Users of a laboratory cooling circulator top up its bath by hand, so the filler opening on top needs a closure that pulls off without tools and keeps vapour in and dirt out.

The opening is a stainless tube, 46 mm in bore and 50 mm outside. Its rim is the datum. The bore is widened by 0.8 mm a side over the first 2 mm, then runs straight for more than 100 mm. The painted top cover lies 3 mm below the rim. Sealing is by a bought EPDM O-ring, 40 mm inside diameter and 3 mm section, which should be squeezed about 10% and also hold the closure in place.

The tank is vented elsewhere, so no pressure pushes on it. It meets glycol-water and ethanol, a bath as cold as −20 °C, and wet or gloved hands. The whole unit may rise no more than 67 mm above the rim. Plan for 1,000 a year.

Friction of the O-ring is enough to hold a cap that sees no pressure, so it has no thread and comes straight off.

I turn it from acetal bar. Acetal stands both coolants and machines cleanly. The body is solid and 34 mm thick, which would sink and form voids if moulded.

The plug is 45.6 mm in diameter, 0.2 mm clear all round, and 14 mm long with a 1 mm chamfer to find the bore. The groove has a 40.6 mm floor, which stretches the ring slightly so that it stays on, and leaves it (46 − 40.6) / 2 = 2.7 mm: 10% squeeze. It is 4 mm wide, so the 3 mm ring can spread. Its middle lies 8 mm down, well past the widened mouth.

The head is 60 mm across and 20 mm high. It rests on the rim and overhangs the tube by 5 mm, with its edges rounded to 2 mm. A plain head 7 mm high gives wet or gloved fingers too little hold: the top cover lies only 3 mm under the overhang, so a fingertip can't get beneath it, and the smooth side has just 3 mm of straight height. So a rounded finger groove, 10 mm wide and 3 mm deep, runs round the middle of the taller side. It lies 13 mm above the top cover, which leaves room for gloved fingertips to pull up against its upper flank. The 20 mm stay well within the 67 mm allowed above the rim.

CAD program (OpenSCAD, mm):

```openscad
// Fill cap.

$fn = 96;

CAP_D = 60;
CAP_H = 20;
CAP_R = 2;
CAP_GRIP = [10, 3];      // finger groove round the head: width, depth
CAP_PLUG = [45.6, 14];   // diameter, length
CAP_GROOVE = [40.6, 4];  // diameter, width
CAP_SEAL_Z = -8;         // an O-ring 40 x 3 is squeezed 10%
CAP_CHAMFER = 1;

// Half sections, as (radius, z)

module head_profile() {
    hull() {
        square([CAP_D / 2 - CAP_R, CAP_H]);
        for (z = [CAP_R, CAP_H - CAP_R])
            translate([CAP_D / 2 - CAP_R, z]) circle(CAP_R);
    }
}

module grip_profile() {
    // an arc of that width and depth
    r = (pow(CAP_GRIP[0] / 2, 2) + pow(CAP_GRIP[1], 2)) / (2 * CAP_GRIP[1]);
    translate([CAP_D / 2 - CAP_GRIP[1] + r, CAP_H / 2]) circle(r);
}

module plug_profile() {
    r = CAP_PLUG[0] / 2;
    length = CAP_PLUG[1];
    // runs up into the head
    polygon([
        [0, -length],
        [r - CAP_CHAMFER, -length],
        [r, -length + CAP_CHAMFER],
        [r, CAP_H / 2],
        [0, CAP_H / 2]
    ]);
}

module groove_profile() {
    translate([CAP_GROOVE[0] / 2, CAP_SEAL_Z - CAP_GROOVE[1] / 2])
        square([(CAP_D - CAP_GROOVE[0]) / 2, CAP_GROOVE[1]]);
}

rotate_extrude()
    difference() {
        union() {
            head_profile();
            plug_profile();
        }
        grip_profile();
        groove_profile();
    }
```
